Two of these carry a camera platform on the ends of a tilt shaft, one on each side of a robot's head. Datum: shaft axis; y forward, z up.

- Shaft: 20 mm, with a 4 mm key. It offers 12 mm of length, and is hollow there: an M12 thread for a cable gland runs 10 mm into its end, which leaves a wall of 4 mm, and of 1.6 mm under the key. It is of stainless steel 303. Inboard of that stands a fixed cover: its boss, 50 mm across, is 2 mm away, and the face round it 7 mm.
- Platform: its end lies against the leg's inner face, top at z 112, with M5 threads at y −48, −8 and 32, z 97.
- A lamp or camera bracket stands on the leg's top, at z 112, on two M4 screws at y −2 and 22.
- A 6 mm stop pin at z 32 stands out toward the cover and meets pins there.
- The drive gives up to 19 N m, and one leg may have to take it all. Any play at the shaft shows in a 30× zoom picture.
- Outdoors, −20 to +40 °C.
- 600 a year.

Play is the enemy here: a key alone always has some. So the leg grips the shaft, and the key only sets its angle.

A 3 mm slit runs from the front edge through the bore and ends 10.5 mm short of the back edge, which leaves a hinge. An M6 screw, 19 mm ahead of the axis, draws it shut. With 6.5 kN in the screw and the hinge 35 mm behind, the shaft is pressed with about 10 kN; at a friction of 0.15 this holds some 30 N m, against 19.

The same force squeezes the hollow shaft. Spread over 20 × 12 mm it is 42 MPa, which puts some 130 MPa into a plain tube of 20 by 12 mm; its steel yields at about 240. Under the key only 1.6 mm of wall is left to take it: 42 × 10 / 1.6 makes some 260 MPa, and bending comes on top, as the clamp presses from above and below. There a shaft of 303 would yield. So it must be made of a stronger stainless steel, such as 17-4PH in condition H1150, which yields at over 700 MPa. On the first shaft, tighten the clamps before the glands go in, and see that these still screw in freely.

The blank is laser cut from 12 mm 6061 plate, which fills the shaft's length. Bore and pin hole are then drilled and reamed, the keyway broached, and the slit milled last, so that the bore is still closed when it is sized.

Round the shaft the leg has a 40 mm radius. Above, it widens to 113 mm for three M5 screws. The top edge takes M4 threads 9 mm deep.

The model, in CadQuery:

```python
"""Cradle leg. The M6 screw draws the slit shut, so that the leg grips the shaft with some 30 N m and has no play on it.
The origin is on the shaft's axis, in one face of the leg. Here x is forward and y up (the brief's y and z), and z runs along the shaft."""

import math
import cadquery as cq

PITCH = {2: 0.4, 3: 0.5, 4: 0.7, 5: 0.8, 6: 1, 8: 1.25, 12: 1.5}
CLEAR = {2: 2.4, 3: 3.4, 4: 4.5, 5: 5.5, 6: 6.6, 8: 9}
GRIP = 0.02  # taken off the hole of the stop pin, which is pressed in
SLIP_FIT = 0.01  # added to the bore, so that the open clamp slides onto the shaft
TILT_BEARING = (20, 37, 9)
LEG_T, LEG_R, LEG_KEY = 12, 40, (4, 10)
SLIT_W, SLIT_END, CLAMP_AT, CLAMP_SEAT, CLAMP_THREAD = 3, -28, 19, 14, 18  # each leg is a slit clamp, which its key only clocks
STOP_PIN = (6, 14)
STOP_PIN_R = 32
PLATFORM_YS = (-65, 48)
PLATFORM_Z = 112
PLATFORM_H = 30
LEG_SCREW_YS = (-48, -8, 32)
SADDLE_Y = 10
SADDLE_PITCH = 24
SIDES = (-1, 1)


def drill(places, diameter, depth):
    """Round cutters, which run from the places along their workplane's normal."""
    return places.circle(diameter / 2).extrude(depth)


def tap(places, size, depth):
    """Blind threads, drilled three pitches deeper."""
    return drill(places, size, depth).union(drill(places, size - PITCH[size], depth + 3 * PITCH[size]))


def keyway_reach(bore, key):
    """From the axis to the floor of a hub's keyway."""
    return bore / 2 + 0.4 * key[0] + 0.3


LEG_HOLES = [(y, PLATFORM_Z - PLATFORM_H / 2) for y in LEG_SCREW_YS]
LEG_TOP = cq.Workplane("XZ", origin=(0, PLATFORM_Z, LEG_T / 2))
LEG_TOP_HOLES = [(SADDLE_Y + side * SADDLE_PITCH / 2, 0) for side in SIDES]
CLAMP_FACE = cq.Workplane("ZX", origin=(CLAMP_AT, -CLAMP_SEAT, LEG_T / 2))


def leg_blank():
    back, front = PLATFORM_YS
    shoulder = PLATFORM_Z - PLATFORM_H
    lean = math.atan2(front - LEG_R, shoulder)
    bend = 30 * math.tan(lean / 2)  # from the front shoulder's corner to the ends of its arc
    leg = (
        cq.Workplane("XY")
        .moveTo(LEG_R, 0)
        .lineTo(front - bend * math.sin(lean), shoulder - bend * math.cos(lean))
        .tangentArcPoint((front, shoulder + bend), relative=False)
        .lineTo(front, PLATFORM_Z)
        .lineTo(back, PLATFORM_Z)
        .lineTo(back, shoulder)
        .lineTo(-LEG_R, 50)
        .lineTo(-LEG_R, 0)
        .threePointArc((0, -LEG_R), (LEG_R, 0))
        .close()
        .extrude(LEG_T)
        .edges("|Z and >Y")
        .fillet(2)
    )
    for x, y, radius in [(back, shoulder, 8), (-LEG_R, 50, 25)]:
        leg = leg.edges("|Z").edges(cq.selectors.NearestToPointSelector((x, y, LEG_T / 2))).fillet(radius)

    notch = (
        cq.Workplane("XY", origin=(CLAMP_AT - 7, -LEG_R, 0))
        .box(LEG_R - CLAMP_AT + 7, LEG_R - CLAMP_SEAT, LEG_T, centered=False)
        .edges("|Z and <X and >Y")
        .fillet(1.5)
    )
    return leg.cut(notch)


bore = cq.Workplane("XY").circle((TILT_BEARING[0] + SLIP_FIT) / 2).extrude(LEG_T)
reach = keyway_reach(TILT_BEARING[0], LEG_KEY)
keyway = cq.Workplane("XY").center(0, -reach / 2).rect(LEG_KEY[0], reach).extrude(LEG_T)
slit = (
    cq.Workplane("XY")
    .center((SLIT_END + LEG_R + SLIT_W) / 2, 0)
    .slot2D(LEG_R + SLIT_W - SLIT_END + SLIT_W, SLIT_W)
    .extrude(LEG_T)
)

result = (
    leg_blank()
    .cut(bore)
    .cut(keyway)
    .cut(slit)
    .cut(drill(cq.Workplane("XY").pushPoints(LEG_HOLES), CLEAR[5], LEG_T))
    .cut(drill(cq.Workplane("XY").pushPoints([(0, STOP_PIN_R)]), STOP_PIN[0] - GRIP, LEG_T))
    .cut(tap(LEG_TOP.pushPoints(LEG_TOP_HOLES), 4, 9))
    .cut(drill(CLAMP_FACE, CLEAR[6], CLAMP_SEAT))
    .cut(tap(CLAMP_FACE, 6, CLAMP_SEAT + CLAMP_THREAD))
)
```
